A steering plate turns under a vehicle's deck, and something fixed to the deck must end its swing at both locks. Depths are below the deck's underside.

- The plate is 12 mm thick, with its top face at 60 mm. It has a curved slot 30 mm wide, at 80 mm radius from the steering axis.
- The blow is to be cushioned by a rubber sleeve, 28 mm outside, 18 mm bore and 24 mm long, which this part carries at the plate's height.
- An operator leaning on the tiller puts 2 kN sideways into the slot's end.
- The tyres pass below the slot, with their tops at 80 mm.
- The deck is 10 mm thick and has an 11 mm hole above the slot. It can be reached from above.

The yearly number is 200.

The side load acts 66 mm below the deck, so the joint at the top matters more than the pin. There the moment is 2 kN x 66 mm = 132 N m. I make the root 32 mm across. Its face is 31 mm across inside the chamfer, with the deck's 11 mm hole in it, so its edge starts to lift at the screw's pull times (31² + 11²) / (8 x 31) = 4.36 mm. An M10 screw of class 8.8 pulling with about 25 kN would let it lift at 109 N m, which is too early. The screw must be class 10.9 and pull with about 35 kN. It then holds the face shut up to 35 x 4.36 = 153 N m, and a harder blow tips the post over only at 35 x 15.5 = 543 N m. An 18 mm post with the same screw and chamfer would open at 105 N m, which is less than the load.

The root runs down 49 mm and ends 11 mm above the plate. Below it the post steps to 18 mm for the sleeve. At the step the moment is only 2 kN x 17 mm = 34 N m, or 59 MPa, so S235 is enough.

The tip ends at 74 mm, 1 mm past the sleeve and 6 mm above the tyres. The sleeve is bonded on against the step. The post is turned from bright bar and tapped 20 mm deep.

The part in build123d (millimetres):

```python
"""Stop post, modelled upside down: z = 0 is its face on the deck's underside, and z is the depth below it."""

from functools import cache
from build123d import *

X, Y, Z = Vector(1, 0, 0), Vector(0, 1, 0), Vector(0, 0, 1)
PITCH = {3: 0.5, 4: 0.7, 5: 0.8, 6: 1, 8: 1.25, 10: 1.5, 12: 1.75, 16: 2}  # ISO 261
DECK_Z, DECK_T = 290, 10
UNDER = DECK_Z - DECK_T
CROWN_Z = 208
STOP_CORE = 18
STOP_ROOT = 32
STOP_SLEEVE = 24


def put(point, way=Z):
    """Places a piece at a point with its z along a way."""
    way = Vector(way).normalized()
    return Plane(point, x_dir=Y if abs(way.X) > 0.9 else X, z_dir=way).location


def outline(corners, plane=Plane.XY, soften=fillet):
    """A polygon; a third number rounds that corner."""
    if sum(a[0] * b[1] - a[1] * b[0] for a, b in zip(corners, [*corners[1:], corners[0]])) < 0:
        corners = corners[::-1]
    with BuildSketch(plane) as sketch:
        Polygon(*[c[:2] for c in corners], align=None)
        for u, v, size in (c for c in corners if len(c) == 3):
            soften(sketch.vertices().sort_by_distance((u, v, 0))[0], size)
    return sketch.sketch


def turned(profile, soften=chamfer):
    """Half section about z from diameters and heights; a third number chamfers that corner."""
    return outline([(p[0] / 2, *p[1:]) for p in profile], Plane.XZ, soften)


def rounds(d, points, way, length, mode=Mode.ADD):
    with Locations(*[put(p, way) for p in points]):
        Cylinder(d / 2, length, align=(Align.CENTER, Align.CENTER, Align.MIN), mode=mode)


def holes(d, points, way, depth):
    rounds(d, points, way, depth, Mode.SUBTRACT)


def blind_threads(d, points, way, depth):
    holes(d, points, way, depth)
    holes(round(d - PITCH[d] + 0.01, 1), points, way, depth + 3 * PITCH[d])


@cache
def make_stop_post():  # hangs from the deck
    tip = UNDER - CROWN_Z + 2
    shoulder = tip - 1 - STOP_SLEEVE
    with BuildPart() as part:
        revolve(turned([(0, 0), (STOP_ROOT, 0, 0.5), (STOP_ROOT, shoulder, 1), (STOP_CORE, shoulder), (STOP_CORE, tip, 1), (0, tip)]), Axis.Z)
        blind_threads(10, [(0, 0, 0)], Z, 20)
    return part.part


result = make_stop_post()
```
